- Rear cover of a robot arm's base; it carries the screen and switch and lets two plugs in.
- Datum: the housing's back wall is Z 0, Z outward; X across from the middle, Y up from the housing's underside. The housing stands on a 5 mm base plate, whose top is at Y 0 and runs out under this cover.
- Wall outline: X ±63 up to Y 33, then X ±38 up to Y 88.
- Wall bosses with M2.5 threads end at Z 8, at (±28, 80) and (±22, 8).
- Screen module: 54 mm square, 13.6 mm thick with keys, centre (0, 45), rear M2.5 threads on 28 × 44 mm. Its rear socket spans X −21 to −14 and Y 28.5 to 48.5; the plug enters from +X.
- Rocker switch: 19 × 12.7 mm body, upright at (−49, 17).
- On the +X side: a 9.5 mm round plug at Y 38.5, Z 11.6, and a terminal plug 20.3 mm high at Y 18.5, from Z 6.8 to 21.8.
- Everything stays within Z 35.
- Finger pressure on keys; indoors; 2,000 a year.

This is a visible shell with many openings, so I mould it in PC-ABS with 2.2 mm walls. The tool opens along Z, and two slides make the plug holes in the side.

The terminal plug reaches Z 21.8. A depth of 26 mm puts the inside of the face at 23.8 and leaves room over it. A screen standing on that face would end at 39.6, past the limit, so it sits in a pocket 5 mm deep and ends at 34.6. The pocket is 54.4 mm square, and a 20 × 22 mm opening in its floor leaves space for the rear plug.

Four pillars reach down to the wall's bosses. Screw heads sit deep inside them on 3 mm of plastic, and a web ties each pillar toward the nearest edge. The round plug gets a 10.2 mm hole and the terminal a 21.3 × 16 mm slot, which leaves 0.35 mm and 0.5 mm clear all round.

The model, in build123d:

```python
"""Panel."""

import math
from collections import namedtuple
from build123d import *

DRAFT = 0.6
LEAN = math.tan(math.radians(DRAFT))
RIB = 1.2
FLOOR = 3
SEAM = 0.15
Thread = namedtuple("Thread", "head key clear pitch")
METRIC = {2.5: Thread(4.5, 2, 2.9, 0.45), 3: Thread(5.5, 2.5, 3.4, 0.5), 4: Thread(7, 3, 4.5, 0.7), 5: Thread(8.5, 4, 5.5, 0.8)}
BOSS_D = 7
BOARD_THICK = 1.6
PANEL_DEPTH = 26
PANEL_WALL = 2.2
PANEL_CORNER = 5
PANEL_HALF, PANEL_TOP, BAY_HALF, BAY_TOP = 38, 88, 63, 33
PANEL_SCREWS = ((-28, 80), (28, 80), (-22, 8), (22, 8))
BOARD_Z = 5
SCREEN_SIDE = 54
SCREEN_SUNK = 5
SCREEN_Y = 45
SCREEN_SCREWS = (28, 44)
SCREEN_SOCKET = (-14, -6.5)
SWITCH_AT, SWITCH_HOLE = (-49, 17), (12.9, 19.2)
JACK_AT = (35, 38.5)
JACK_AXIS = 5
STOP_AT = (60, 18.5)
STOP_POLES = 4
STOP_PITCH = 5.08
PANEL_BOSS = 8


def corners(pitches):
    return [(i * pitches[0] / 2, j * pitches[1] / 2) for i in (-1, 1) for j in (-1, 1)]


def pin(d, z0, z1, at=(0, 0), lean=LEAN):
    """A round of diameter d at z0 that widens toward z1."""
    plane, height = Plane((*at, z0), x_dir=(0.6, 0.8, 0), z_dir=(0, 0, z1 - z0)), abs(z1 - z0)
    return Solid.make_cone(d / 2, d / 2 + lean * height, height, plane) if lean else Solid.make_cylinder(d / 2, height, plane)


def rod(d, z0, z1, at=(0, 0)):
    return pin(d, z0, z1, at, 0)


def rib(a, b, z0, z1, thick=RIB, fall=0.0):
    """A rib from a to b with its root at z1. Its free edge is at z0 at a, and `fall` nearer to the root at b."""
    a, b = Vector(*a), Vector(*b)
    along = (b - a).normalized()
    across = Vector(-along.Y, along.X)
    edge = [(p + Vector(0, 0, z), along * i, across * j) for p, z, i, j in ((a, z0, -1, -1), (b, z0 + fall, 1, -1), (b, z0 + fall, 1, 1), (a, z0, -1, 1))]
    return Solid.make_loft([Wire.make_polygon([p + side * (thick / 2) + (Vector(0, 0, z1 - p.Z) + (end + side) * (LEAN * abs(z1 - p.Z))) * rooted for p, end, side in edge])
                            for rooted in (0, 1)], ruled=True)


def panel_outline(inset=0.0, bottom=0.0):
    """An upright for the screen, on a wider bay for the switch and the stop terminal."""
    half = [(BAY_HALF, bottom), (BAY_HALF - LEAN * BAY_TOP, BAY_TOP), (PANEL_HALF + LEAN * (PANEL_TOP - BAY_TOP), BAY_TOP), (PANEL_HALF, PANEL_TOP)]
    with BuildSketch() as outline:
        Polygon(*half, *[(-x, y) for x, y in half[::-1]], align=None)
        fillet([v for v in outline.vertices() if v.Y > BAY_TOP + 1 or abs(v.X) > PANEL_HALF + 2], PANEL_CORNER)
        if inset:
            offset(amount=-inset, kind=Kind.INTERSECTION)
    return outline.sketch


floor, board = PANEL_DEPTH - SCREEN_SUNK, BOARD_Z + BOARD_THICK
with BuildPart() as room:
    extrude(panel_outline(PANEL_WALL, 0.3), amount=PANEL_DEPTH - PANEL_WALL, dir=(0, 0, 1), taper=DRAFT)
    with BuildSketch(Plane.XY.offset(floor - PANEL_WALL)):
        with Locations((0, SCREEN_Y)):
            RectangleRounded(SCREEN_SIDE + 4.4, SCREEN_SIDE + 4.4, 6)
    extrude(amount=SCREEN_SUNK + 1, taper=-1, mode=Mode.SUBTRACT)
    add([pin(BOSS_D + 1.4, PANEL_BOSS, PANEL_DEPTH, p) for p in PANEL_SCREWS], mode=Mode.SUBTRACT)
    add([rib((x, y), (x, y + math.copysign(8, y - SCREEN_Y)), PANEL_BOSS + 1, PANEL_DEPTH, 2.4) for x, y in PANEL_SCREWS], mode=Mode.SUBTRACT)
with BuildPart() as panel:
    extrude(panel_outline(0, 0.3), amount=PANEL_DEPTH, dir=(0, 0, 1), taper=DRAFT)
    fillet(panel.faces().sort_by(Axis.Z)[-1].edges(), 2)
    add(room.part, mode=Mode.SUBTRACT)
    split(bisect_by=Plane.XY.offset(SEAM))
    with BuildSketch(Plane.XY.offset(floor)):
        with Locations((0, SCREEN_Y)):
            RectangleRounded(SCREEN_SIDE + 0.4, SCREEN_SIDE + 0.4, 4)
    extrude(amount=SCREEN_SUNK + 1, taper=-1, mode=Mode.SUBTRACT)
    with BuildSketch(Plane.XY.offset(floor - PANEL_WALL - 1)):
        with Locations((SCREEN_SOCKET[0], SCREEN_Y + SCREEN_SOCKET[1])):
            RectangleRounded(20, 22, 2)
        with Locations([(x, y + SCREEN_Y) for x, y in corners(SCREEN_SCREWS)]):
            Circle(METRIC[2.5].clear / 2)
        with Locations(SWITCH_AT):
            Rectangle(*SWITCH_HOLE)  # for a 21 x 15 rocker switch
    extrude(amount=SCREEN_SUNK + 5, mode=Mode.SUBTRACT)
    for p in PANEL_SCREWS:
        add([pin(METRIC[2.5].head + 0.7, PANEL_BOSS + FLOOR, PANEL_DEPTH, p), rod(METRIC[2.5].clear, PANEL_BOSS, PANEL_DEPTH, p)], mode=Mode.SUBTRACT)
    with BuildSketch(Plane.YZ.offset(JACK_AT[0])):
        with Locations((JACK_AT[1], board + JACK_AXIS)):
            Circle(5.1)
    extrude(amount=5, mode=Mode.SUBTRACT)
    with BuildSketch(Plane.YZ.offset(STOP_AT[0] - 1)):
        with Locations((STOP_AT[1], board + 7.7)):
            RectangleRounded(STOP_POLES * STOP_PITCH + 1, 16, 0.5)
    extrude(amount=5, mode=Mode.SUBTRACT)

result = panel.part
```
